For road transport, a 43.9 t crusher is tied down by the H-beams of its skid. Each tie-down point also has to prop the beam's flanges, since it sits under a foot of the machine.

- It stands square across the beam, on the outer side. The flanges are 270 mm apart, and their edges lie 145 mm from the web's face.
- The foot above puts 108 kN on the top flange, shared with ribs 178 mm to either side.
- A lashing hook up to 50 mm thick must go in, with the pull taken outside the flange edge.
- Pull: 108 kN straight out from the web. This is half the machine's weight sideways, on two points (43.9 x 9.81 x 0.5 / 2). Chocks hold the machine lengthways.
- Riggers handle it with bare hands, outdoors.
- Yearly need: 96.

One plate can do both jobs if a rib between the flanges grows an eye at its outer edge. I cut it by laser from 20 mm S355, which welds readily to the beam, and tumble it so that the rigger's hands meet no sharp edge.

The rib part is 143 x 269 mm. It slips between the flanges with 1 mm to spare and ends 2 mm inside their edges. Its two inner corners are cut off by 15 mm, so that the welds along web and flanges don't run into each other.

The eye is 128 mm across with a 56 mm hole. Its centre lies 158 mm from the web, 13 mm beyond the flange edge, so the hook pulls clear of the beam. The ring keeps 36 mm on each side of the hole. At 108 kN that gives 108,000 / (2 x 36 x 20) = 75 MPa, a fifth of yield.

The model, in OpenSCAD:

```openscad
// Lashing lug.

$fn = 96;

BEAM = 300;  // H-beam 300 x 300 with square roots
BEAM_WEB = 10;
BEAM_FLANGE = 15;
PLATE = 20;  // thickness of the lug

lug = true;

wide = (BEAM - BEAM_WEB) / 2 - 2;
high = BEAM - 2 * BEAM_FLANGE - 1;
eye = [wide + 15, high - 66];

// Extrudes an end view from x0 to x1.
module lengthwise(x0, x1) {
    translate([x0, 0, 0])
        rotate([90, 0, 90])
            linear_extrude(height = x1 - x0)
                children();
}

module plate() {
    lengthwise(-PLATE / 2, PLATE / 2)
        difference() {
            union() {
                polygon([[15, 0], [wide, 0], [wide, high], [15, high], [0, high - 15], [0, 15]]);
                if (lug)  // lashing eye
                    translate(eye) circle(d = 128);
            }
            if (lug)
                translate(eye) circle(d = 56);
        }
}

plate();
```
